This is the body of a blank that fills an empty server drive bay and throttles the air through it. The bay is 76 mm wide at 16 mm pitch. Measure back from the body's front face, sideways from mid-width (right, as seen from behind, is positive) and up from the bay floor. Corner stops at 93.2 mm and a connector from 94 mm fill the lower 8 mm; above that it's free to 99 mm. A 4 mm guide pin, 28.7 mm right and 3 mm up, reaches forward to 87 mm. A front piece brings six 1.8 mm posts through the front wall: at −32.3 and 31.4 mm, each 3.95 and 11.65 mm up; at −17.8, 11.65 up; and at −5.2, 8.2 up. The whole blank should pass 0.3 to 0.7 l/s at 20 Pa and weigh under 40 g. Stickers of 32 × 6.4 and 6.4 × 6.4 mm need flat room inside. UL 94 V-0, 5 to 55 °C, 200,000 a year.

An open box in V-0 PC-ABS does this in one moulding: a core forms the inside, and a slide each end wall. Walls are 1.5 mm with 0.5 degree of draft. At 75 mm wide and 15.2 mm high it slides freely.

The main body stops at 93 mm, but its upper part runs on 4.7 mm over the connector, with its underside at 8.5 mm. That ledge tapers 0.6 mm a side to find the bay's mouth, and is cored into three pockets. A round-topped notch clears the pin by over 0.5 mm.

The rear wall throttles: 27 holes of 2.6 mm make 143 mm², which at 5.8 m/s and a coefficient of 0.6 pass 0.5 l/s. The connector sits 1 mm behind the lower row, so the flow needs a test. The 32 front vents, 3 mm across flats, are the larger area, 235 mm², but stand in series. Air also slips round the pin, through 14 mm², and over the open rim, through up to 60 mm². Together that makes 0.45 to 0.55 l/s, less what the front piece holds back.

Five post holes are slots, 2.3 × 1.9 mm, and one is round, so only one post locates sideways. The gate goes in a dimple under the floor, clear of the sliding face; a pad above keeps the thickness there.

The model, in CadQuery:

```python
"""Tray. x counts to the right as seen from behind, z up from the bay floor,
and y forward from the main body's rear face: the front face is at y = 93."""

from math import cos, radians, sin, tan
import cadquery as cq

DRAFT = 0.5
SLOPE = tan(radians(DRAFT))
MID = 7.8  # height of the middle row of vents
TRAY_W, TRAY_L, TRAY_H, WALL = 75, 93, 15.2, 1.5
TRAY_R, INSIDE_R, EDGE_R = 0.8, 0.4, 0.3
LEDGE_L, LEDGE_Z, LEAD_IN = 4.7, 8.5, 0.6
LEDGE_POCKETS, LEDGE_POCKET_H = [(-35.7, -15.9), (-14.7, 21.2), (22.4, 35.7)], 3.8
HOLE_D, HOLE_X, HOLE_PITCH, LOW_Z, HIGH_Z = 2.6, -31.6, 3.75, 4.6, 11.6
LOW_HOLES = [0, 1, *range(4, 12), 14]
HIGH_HOLES = [*range(4), *range(5, 14), 15, 16, 17]
NOTCH_X, NOTCH_W, NOTCH_H, NOTCH_L = 28.7, 5.2, 5.6, 7
PAD_Y, PAD_D, PAD_H = 44.7, 11, 0.4
DIMPLE_D = 8  # keeps the hot tip's scar off the sliding floor
LAND_X, LAND_W, LAND = 18, 6, (3.8, 2.6)  # a land narrows two vents to slits
# Vents and posts, as (x, height over MID)
VENT_AF, VENT_PITCH = 3, 4.45
ROW = VENT_PITCH * sin(radians(60))
VENT_ROWS = {ROW: [-6, -5, -3, *range(-1, 6)], 0: [k + 0.5 for k in range(-6, 6) if k != -2], -ROW: [k for k in range(-6, 6) if k != -2]}
VENTS = [(k * VENT_PITCH, z) for z, row in VENT_ROWS.items() for k in row]
END_POST_X, WEB_POST_X, MID_POST_X, LATCH_POST_X = -32.3, -4 * VENT_PITCH, -5.2, 31.4
END_POSTS = [(END_POST_X, ROW), (END_POST_X, -ROW)]
LATCH_POSTS = [(LATCH_POST_X, ROW), (LATCH_POST_X, -ROW)]
WEB_POST, MID_POST = (WEB_POST_X, ROW), (MID_POST_X, 0.4)
POSTS = [*END_POSTS, WEB_POST, MID_POST, *LATCH_POSTS]
POST_LAND = (5.6, 4.8)
POST_HOLE = 1.9
POST_SLOT = 2.3


def forward(y):
    """Workplane that faces the aisle; its own y points down."""
    return cq.Workplane(cq.Plane(origin=(0, y, 0), xDir=(1, 0, 0), normal=(0, 1, 0)))


def backward(y, z=0):
    """Workplane that faces the backplane; its own y points up."""
    return cq.Workplane("XZ", origin=(0, y, z))


def room(y, span, height, depth, middle=0):
    """A drafted block over a span of x."""
    return (
        forward(y)
        .center(sum(span) / 2, middle)
        .rect(span[1] - span[0], height)
        .extrude(depth, taper=DRAFT)
    )


def tray_inside():
    return (
        cq.Workplane(cq.Plane(origin=(0, TRAY_L / 2, TRAY_H), xDir=(1, 0, 0), normal=(0, 0, -1)))
        .rect(TRAY_W - 2 * WALL, TRAY_L - 2 * WALL)
        .extrude(TRAY_H - WALL, taper=DRAFT)
        .edges("not >Z")
        .fillet(INSIDE_R)
    )


def tray_notch():
    return (
        forward(0)
        .pushPoints([(NOTCH_X, 0)])
        .slot2D(2 * NOTCH_H, NOTCH_W, 90)
        .extrude(NOTCH_L, taper=DRAFT)
    )


def tray_section(bottom, top):
    return [(side * (TRAY_W / 2 - (TRAY_H - z) * SLOPE), z) for side, z in ((-1, bottom), (1, bottom), (1, top), (-1, top))]


def rounded(points):
    """A polygon with its corners rounded."""
    return cq.Sketch().polygon([*points, points[0]]).vertices().fillet(EDGE_R)


tray = (
    backward(TRAY_L)
    .polyline(tray_section(0, HIGH_Z))
    .close()
    .extrude(TRAY_L)
    .edges()
    .filter(lambda e: e.Center().z < MID and e.Center().y < TRAY_L - 1)
    .fillet(TRAY_R)
)

# The upper part runs on as a ledge, tapered to find the bay's mouth
upper = rounded(tray_section(LEDGE_Z, TRAY_H))
nose_x, nose_h = TRAY_W / 2 - LEAD_IN, TRAY_H - LEAD_IN - HIGH_Z
nose = rounded([
    (-nose_x, HIGH_Z - nose_h),
    (nose_x, HIGH_Z - nose_h),
    (nose_x, HIGH_Z + nose_h),
    (-nose_x, HIGH_Z + nose_h),
])
tray = tray.union(backward(TRAY_L).placeSketch(upper).extrude(TRAY_L))
tray = tray.union(
    backward(0)
    .placeSketch(upper, nose.moved(cq.Location((0, 0, LEDGE_L))))
    .loft(ruled=True)
)
tray = tray.cut(tray_inside())

# Pad over the gate
tray = tray.union(cq.Workplane("XY", origin=(0, PAD_Y, WALL)).circle(PAD_D / 2).extrude(PAD_H))
tray = tray.cut(cq.Workplane("XY", origin=(0, PAD_Y, 0)).circle(DIMPLE_D / 2).extrude(PAD_H))

# Rear wall: pockets, the holes that throttle the air, and the notch
for span in LEDGE_POCKETS:
    tray = tray.cut(room(-LEDGE_L, span, LEDGE_POCKET_H, LEDGE_L, middle=-HIGH_Z))
tray = tray.cut(
    backward(2 * WALL)
    .pushPoints([(HOLE_X + k * HOLE_PITCH, z) for z, row in ((LOW_Z, LOW_HOLES), (HIGH_Z, HIGH_HOLES)) for k in row])
    .circle(HOLE_D / 2)
    .extrude(2 * WALL)
)
tray = tray.cut(tray_notch())

# Front wall: vents, cut short round the middle post and the land
vent_r = VENT_AF / 2 / cos(radians(30))
corners = [(vent_r * cos(radians(a)), vent_r * sin(radians(a))) for a in range(30, 390, 60)]
vent = cq.Sketch().polygon([*corners, corners[0]])
vents = (
    backward(TRAY_L, MID)
    .pushPoints(VENTS)
    .placeSketch(vent)
    .extrude(2 * WALL)
    .cut(backward(TRAY_L, MID).pushPoints([MID_POST]).rect(*POST_LAND).extrude(2 * WALL))
    .cut(backward(TRAY_L, MID).pushPoints([(LAND_X, 0)]).slot2D(LAND_W, LAND[1]).extrude(2 * WALL))
    .cut(backward(TRAY_L, MID).pushPoints([(LAND_X, 0)]).rect(LAND[0], ROW).extrude(2 * WALL))
)
tray = tray.cut(vents)
tray = tray.cut(backward(TRAY_L, MID).pushPoints([MID_POST]).circle(POST_HOLE / 2).extrude(2 * WALL))
tray = tray.cut(
    backward(TRAY_L, MID)
    .pushPoints([post for post in POSTS if post != MID_POST])
    .slot2D(POST_SLOT, POST_HOLE)
    .extrude(2 * WALL)
)

result = tray
```
